This wheel turns a toy quadcopter's propeller, taking 25 mN m at 4,000 rpm from a brass pinion on the motor. The pinion has 11 teeth of module 0.4, a 20° pressure angle and a profile shift of +0.35, and stands 17.25 mm from the wheel's axis. From the shoulder of the brass hub that carries the wheel, the pinion spans −0.5 to +4 mm. The hub's knurled seat is 5.08 mm across and rises 5.1 mm; a thrust shim lies on its end and must touch brass only. A fixed wall surrounds the wheel at 16.7 mm radius, and spokes pass above at +6 mm. It runs dry and unsealed, and 240,000 are used a year.

Acetal runs dry against brass, and at this number a moulded wheel costs far less than a cut one.

The pinion sets the teeth: 2 × 17.2 / 0.4 − 11 = 75, with 0.05 mm added to the centres for tolerance. The pinion's +0.35 shift keeps its few teeth from being undercut, so the wheel gets −0.35 and the centre distance holds. The outside is then 30.5 mm, well inside the wall.

The teeth carry 25 / 15 = 1.7 N. On a 3 mm face that is about 1.7 / (3 × 0.4 × 0.4) = 3.5 MPa, so strength isn't the issue, and the 3 mm face lies wholly within the pinion's length.

Behind the rim the web is only 1.3 mm thick, with six 6.2 mm holes to save weight. The boss is 4.8 mm tall for a long grip, yet ends 0.3 mm below the hub's top, so the shim never rubs on plastic. Its 5 mm bore presses on the knurl with 0.08 mm of interference.

The model, in build123d:

```python
"""Main gear."""

import math
from build123d import *

DRAFT = 1
ROOT = 0.4
MODULE = 0.4
GEAR_TEETH = 75
SHIFT = 0.35
BACKLASH = 0.05
GEAR_FACE = 3
GEAR_WEB = 1.3
GEAR_RIM_R = 13.1
GEAR_BOSS_D = 7.8
GEAR_BOSS_H = 4.8
GEAR_HOLES, GEAR_HOLE_D, GEAR_HOLE_R = 6, 6.2, 8.5
HUB_D = 5


def tan(degrees):
    return math.tan(math.radians(degrees))


def polar(r, degrees):
    return r * math.cos(math.radians(degrees)), r * math.sin(math.radians(degrees))


def pin(d, z0, z1, at=(0, 0), draft=0):
    """An upright pin, d across at z0, that narrows toward z1."""
    base, h = Plane((*at, z0), z_dir=(0, 0, math.copysign(1, z1 - z0))), abs(z1 - z0)
    return Solid.make_cone(d / 2, d / 2 - h * tan(draft), h, base) if draft else Solid.make_cylinder(d / 2, h, base)


def gear_outline(teeth, shift):
    """Involute teeth of 20 degrees, one of them on +x."""
    pitch, angle = MODULE * teeth / 2, math.radians(20)
    base, root, tip = pitch * math.cos(angle), pitch - MODULE * (1.25 - shift), pitch + MODULE * (1 + shift)
    involute = lambda a: math.tan(a) - a
    thick = MODULE * (math.pi / 2 + 2 * shift * math.tan(angle)) - BACKLASH
    half = lambda r: math.degrees(thick / (2 * pitch) + involute(angle) - involute(math.acos(min(base / r, 1))))
    start, edges = max(base, root), []
    for k in range(teeth):
        at = lambda r, side, turn=360 * k / teeth: Vector(*polar(r, turn + side * half(r)))
        for side in (-1, 1):
            edges.append(Edge.make_three_point_arc(at(start, side), at((start + tip) / 2, side), at(tip, side)))
            if start > root:
                edges.append(Edge.make_line(at(root, side), at(start, side)))
        edges.append(Edge.make_three_point_arc(at(tip, -1), at(tip, 0), at(tip, 1)))
        edges.append(Edge.make_three_point_arc(at(root, 1), at(root, 0, 360 * (k + 0.5) / teeth), at(root, -1, 360 * (k + 1) / teeth)))
    return Face(Wire(edges))


with BuildPart() as gear:
    extrude(gear_outline(GEAR_TEETH, -SHIFT), GEAR_FACE, dir=(0, 0, 1))
    add(pin(2 * GEAR_RIM_R, GEAR_FACE, GEAR_WEB, draft=3), mode=Mode.SUBTRACT)
    add(pin(GEAR_BOSS_D, GEAR_WEB, GEAR_BOSS_H, draft=DRAFT))
    fillet(gear.edges().filter_by_position(Axis.Z, GEAR_WEB - 0.01, GEAR_WEB + 0.01), ROOT)
    with PolarLocations(GEAR_HOLE_R, GEAR_HOLES):
        Cylinder(GEAR_HOLE_D / 2, 2 * GEAR_FACE, mode=Mode.SUBTRACT)
    add(pin(HUB_D, 0, GEAR_BOSS_H), mode=Mode.SUBTRACT)

result = gear.part
```
